- Covers the latch mechanism of a cargo hook and carries its release button. Rental crews will knock it about.
- Datum: x from the middle, z from the shut hook's underside, depth from the front face of a metal frame.
- Frame outline: 83 mm wide, z = 24.5 to 94, lower corners cut 10 mm at 45°. A tongue 80 mm wide goes on up to z = 107.4.
- M3 screws come through the frame from behind at (±35, 86.5), (-30, 52), (30, 47). Round the two lower ones its front face has recesses, 7.4 mm across and 1 mm deep.
- The mechanism reaches depth 23.
- Button: M14 thread, at (23.5, 59.25), reaching 14 mm behind its panel.
- The jaw turns 95° about (-27, 33), at depth 2.5 to 14.5, and swings out low on the left.
- A fixed post leaves through the underside at x = 15.5 to 24.5, depth 2.5 to 14.5.
- Above z = 94, a 45° arch with its roof at z = 107.5, 19.4 mm wide there, limits the shell.
- Depth limit: 54 mm.
- Water may enter but must run out. 1,800 a year.

At 1,800 a year a mould pays. PC-ABS is tough enough for knocks, and the 1.8 mm wall is light. The upper corners are cut only 8 mm, which leaves 2 mm of plastic beside the cored holes of the upper bosses. Cuts of 10 mm, as at the lower corners, would leave only 0.65 mm there, just where knocks land.

The panel stands 37.7 mm in front of the frame. The button's 14 mm body then ends at 23.7 mm, just clear of the mechanism. All sides have 1° of draft, and the outer edges are bevelled 3 mm.

The screws come from behind, so the front shows none. They enter threaded inserts in four bosses. The two lower bosses end in 7.2 mm spigots, 1 mm long, which locate the shell on the frame. Thin ribs tie these bosses to the side walls.

One opening runs along the underside and up the left side. It passes the post, lets the jaw swing out and lets water drain. A small hood stands over its upper end. A gable on top follows the arch up to z = 107. The sides and underside have shallow recesses.

CAD program (build123d, mm):

```python
"""Front shell. x and z are the brief's. The front is toward -y; y = 0 and all depths here count from the frame's middle,
5.5 behind its front face."""

from functools import cache
from math import acos, radians, sin, tan
from build123d import *

GASKET_GAP = 1
BODY_W, BODY_BOTTOM, BODY_TOP, BODY_CORNER, FRAME_CORNER = 83, 24.5, 94, 10, 3
BODY_Z = (BODY_BOTTOM + BODY_TOP) / 2
FRAME_T = 11
WEB_BACK = 0.5
FACE = FRAME_T / 2
FRONT, REAR = 1, -1
SHELL_START, SHELL_DEPTH = {FRONT: FACE, REAR: FACE + GASKET_GAP}, {FRONT: 43.5, REAR: 35.5}
WALL, DRAFT, EDGE, RECESS = 1.8, tan(radians(1)), 3, 2
SIDE_RECESS, UNDER_RECESS, RECESS_START, CORNER_BLOCK = (45, 73), 21, 9, 15
TOP_CORNER = {FRONT: 8, REAR: BODY_CORNER}  # in front, 8 leaves 2 of plastic beside the upper bosses' cored holes; 10 would leave 0.65
PANEL, PANEL_FLAT, PANEL_RAMP = {FRONT: SHELL_DEPTH[FRONT] - 0.3, REAR: SHELL_DEPTH[REAR] - RECESS}, 22, 4.5
HUMP_TOP, HUMP_HALF, HUMP_DEPTH = 107, 8.7, {FRONT: (40, 32.5), REAR: (29, 18.5)}
BUTTON_AT, BUTTON_THREAD = (23.5, BODY_Z), 14
HIGH_SCREWS, LOW_SCREWS = [(-35, 86.5), (35, 86.5)], [(-30, 52), (30, 47)]
SCREW_SEAT, BOSS_D, SPIGOT_D, SPIGOT_L, INSERT_D, INSERT_L = 10, 10, 7.2, 1, 4, 5
HOOK_HALF = 24.5
SIDE_AT = 20.5


def outline(points):
    """A face through corners (u, v) or (u, v, radius)."""
    corners = []
    for before, here, after in zip(points[-1:] + points[:-1], points, points[1:] + points[:1]):
        p = Vector(*here[:2])
        if len(here) == 2:
            corners.append([p])
            continue
        a, b = (Vector(*before[:2]) - p).normalized(), (Vector(*after[:2]) - p).normalized()
        half, r = acos(a.dot(b)) / 2, here[2]
        corners.append([p + a * (r / tan(half)), p + (a + b).normalized() * (r / sin(half) - r), p + b * (r / tan(half))])
    edges = []
    for corner, following in zip(corners, corners[1:] + corners[:1]):
        if len(corner) == 3:
            edges.append(Edge.make_three_point_arc(*corner))
        edges.append(Edge.make_line(corner[-1], following[0]))
    face = Face(Wire(edges))
    return face if face.normal_at().Z > 0 else -face


def both_sides(half):
    return half + [(-p[0], *p[1:]) for p in reversed(half)]


def inset(points, by):
    """An anticlockwise polygon with every side moved inward."""
    moved = []
    for before, here, after in zip(points[-1:] + points[:-1], points, points[1:] + points[:1]):
        a, b = (Vector(p[1] - q[1], q[0] - p[0]).normalized() for p, q in ((before, here), (here, after)))
        corner = Vector(*here) + (a + b) * (by / (1 + a.dot(b)))
        moved.append((corner.X, corner.Y))
    return moved


def depth(d):
    """The upright plane of a module, d toward its front."""
    return Plane.XZ.offset(d)


def sections(side, *stations):
    return [depth(side * d) * outline(points) for d, points in stations]


def drafted(side, points, start, end):
    return sections(side, *[(d, inset(points, (d - FACE) * DRAFT)) for d in (start, end)])


def taper(side, at, d, start, end, grows=1):
    """A drafted boss or core pin of a shell, d across at start."""
    base = Plane((at[0], -side * start, at[1]), z_dir=(0, -side if end > start else side, 0))
    return Solid.make_cone(d / 2, d / 2 + grows * abs(end - start) * DRAFT, abs(end - start), base)


def rods(plane, points, d, length):
    """Cylinders that stand on a plane, or go into it if the length is negative."""
    way = plane.z_dir * (1 if length > 0 else -1)
    return [Solid.make_cylinder(d / 2, abs(length), Plane(plane.from_local_coords(p), z_dir=way)) for p in points]


def holes(plane, points, d, length):
    add(rods(plane, points, d, length), mode=Mode.SUBTRACT)


def body_outline(top_corner=BODY_CORNER):
    x = BODY_W / 2
    return both_sides([(x - BODY_CORNER, BODY_BOTTOM), (x, BODY_BOTTOM + BODY_CORNER), (x, BODY_TOP - top_corner),
                       (x - top_corner, BODY_TOP)])


def recessed_outline():
    x, (low, high) = BODY_W / 2, SIDE_RECESS
    corners = body_outline()
    return both_sides([(UNDER_RECESS - 1.5, BODY_BOTTOM + 1.5), (UNDER_RECESS, BODY_BOTTOM), *corners[:2], (x, low),
                       (x - RECESS, low + RECESS), (x - RECESS, high - RECESS), (x, high), *corners[2:4]])


def hump(side, wall):
    """The gable that covers the frame's tongue, or with a wall the room in it."""
    foot, (base, top) = BODY_TOP - 6, HUMP_DEPTH[side]
    section = inset(both_sides([(HUMP_HALF + HUMP_TOP - foot, foot), (HUMP_HALF, HUMP_TOP)]), wall)
    lean = Vector(0, -side * (HUMP_TOP - BODY_TOP), base - top).normalized()
    with BuildPart() as gable:
        loft(drafted(side, section, SHELL_START[side] - wall, 2 * base), ruled=True)
        split(bisect_by=Plane((0, -side * base, BODY_TOP), z_dir=lean).offset(-wall), keep=Keep.BOTTOM)
        if not wall:
            chamfer(gable.faces().sort_by(Axis((0, 0, 0), lean))[-1].edges().sort_by(Axis.Z)[1:], 1.3)
        split(bisect_by=Plane((0, -side * (SHELL_DEPTH[side] - EDGE - wall), 0), z_dir=(0, -side, 0)), keep=Keep.BOTTOM)
    return gable.part


@cache
def shell_skin(side):
    start, end, x = SHELL_START[side], SHELL_DEPTH[side], BODY_W / 2
    lean = (end - EDGE - FACE) * DRAFT
    body = body_outline(TOP_CORNER[side])
    with BuildPart() as skin:
        if side == FRONT:
            loft(drafted(side, body_outline(FRAME_CORNER), start, CORNER_BLOCK), ruled=True)
        loft(drafted(side, body, CORNER_BLOCK if side == FRONT else start, end - EDGE)
             + sections(side, (end, inset(body, lean + EDGE))), ruled=True)
        add(hump(side, 0))
        panel = inset(body, 2 * EDGE)
        loft(sections(side, (end, panel), (end - RECESS, inset(panel, RECESS))), ruled=True, mode=Mode.SUBTRACT)
        low, high = SIDE_RECESS
        grooves = [([(x - RECESS, low + RECESS), (x + 9, low - 9), (x + 9, high + 9), (x - RECESS, high - RECESS)]),
                   ([(RECESS - x, high - RECESS), (-x - 9, high + 9), (-x - 9, low - 9), (RECESS - x, low + RECESS)]),
                   both_sides([(UNDER_RECESS + 9, BODY_BOTTOM - 9), (UNDER_RECESS - 1.5, BODY_BOTTOM + 1.5)])]
        for groove, (u, v) in zip(grooves, ((1, 0), (-1, 0), (0, -1))):
            steps = ((RECESS_START - 1, RECESS + 1), (RECESS_START + RECESS, 0), (end, (RECESS_START + RECESS - end) * DRAFT))
            loft(sections(side, *[(d, [(p + u * out, q + v * out) for p, q in groove]) for d, out in steps]), ruled=True,
                 mode=Mode.SUBTRACT)
        if side == FRONT:
            crown = both_sides([(PANEL_FLAT + PANEL_RAMP, end - RECESS), (PANEL_FLAT, PANEL[side])])  # falls away at top and bottom
            extrude(Plane.YZ * outline([(-d, BODY_Z + z) for z, d in crown]), x - 1.5 * EDGE, both=True)
            tab = both_sides([(14, 81), (16.5, 89)])
            loft(sections(side, (end - RECESS, tab), (end - 0.6, inset(tab, 0.3))), ruled=True)
            hood = [(0.1 - x, low - 1), (4 - x, low - 1), (4 - x, low + 6.9), (0.1 - x, low + 3)]  # over the jaw's opening
            loft(drafted(side, hood, start, SIDE_AT + 2.5), ruled=True)
        else:
            # Only for the rear shell, which this program doesn't build
            add([taper(side, at, BOSS_D, start, SCREW_SEAT, -1) for at in HIGH_SCREWS])
            add([taper(side, at, 7, SCREW_SEAT, end) for at in HIGH_SCREWS + LOW_SCREWS], mode=Mode.SUBTRACT)
    return skin.part


@cache
def shell_room(side):
    """The hollow of a shell, less its bosses"""
    floor = SHELL_DEPTH[side] - RECESS - WALL
    with BuildPart() as room:
        loft(drafted(side, inset(recessed_outline(), WALL), SHELL_START[side] - WALL, floor), ruled=True)
        add(hump(side, WALL))
        if side == FRONT:
            flat = [(x, BODY_Z + z) for x, z in ((32, -PANEL_FLAT), (34, 2 - PANEL_FLAT), (34, PANEL_FLAT - 2), (32, PANEL_FLAT))]
            loft(sections(side, (floor, inset(body_outline(), 7)), (PANEL[side] - WALL, both_sides(flat))), ruled=True)
            add([taper(side, at, SPIGOT_D + 0.6, 0, PANEL[side]) for at in HIGH_SCREWS], mode=Mode.SUBTRACT)
        else:
            add([taper(side, at, BOSS_D, 0, floor) for at in HIGH_SCREWS], mode=Mode.SUBTRACT)
            add([taper(side, at, BOSS_D, -WEB_BACK, floor) for at in LOW_SCREWS], mode=Mode.SUBTRACT)
    return room.part


def boss_ribs(reach):
    """Tie the lower bosses to the side walls"""
    return [[(x0, z - 0.5), (x1, z - 0.5), (x1, z + 0.5), (x0, z + 0.5)]
            for (x0, x1), (_, z) in zip(((-38.1, -reach), (reach, 38.1)), LOW_SCREWS)]


panel = PANEL[FRONT]
with BuildPart() as shell:
    add(shell_skin(FRONT))
    add(shell_room(FRONT), mode=Mode.SUBTRACT)
    add([taper(FRONT, at, SPIGOT_D, FACE - SPIGOT_L, panel - WALL) for at in LOW_SCREWS])
    for rib in boss_ribs(33):
        loft(sections(FRONT, (FACE + 1, rib), (panel - WALL, inset(rib, -0.35))), ruled=True)
    for at in HIGH_SCREWS + LOW_SCREWS:
        floor = FACE + INSERT_L - SPIGOT_L * (at in LOW_SCREWS)
        holes(Plane.XZ, [at], INSERT_D, floor)
        add(taper(FRONT, at, INSERT_D - 0.2, floor, panel - WALL - EDGE * (at in HIGH_SCREWS), -0.6), mode=Mode.SUBTRACT)
    slot = [(-45, 20), (HOOK_HALF + 1, 20), (HOOK_HALF + 1, 33), (-25, 40), (-35, 46.5), (-45, 46.5)]
    loft(drafted(FRONT, slot, FACE - 1, SIDE_AT + 0.5), ruled=True, mode=Mode.SUBTRACT)
    holes(depth(panel), [BUTTON_AT], BUTTON_THREAD + 0.2, -WALL)

result = shell.part
```
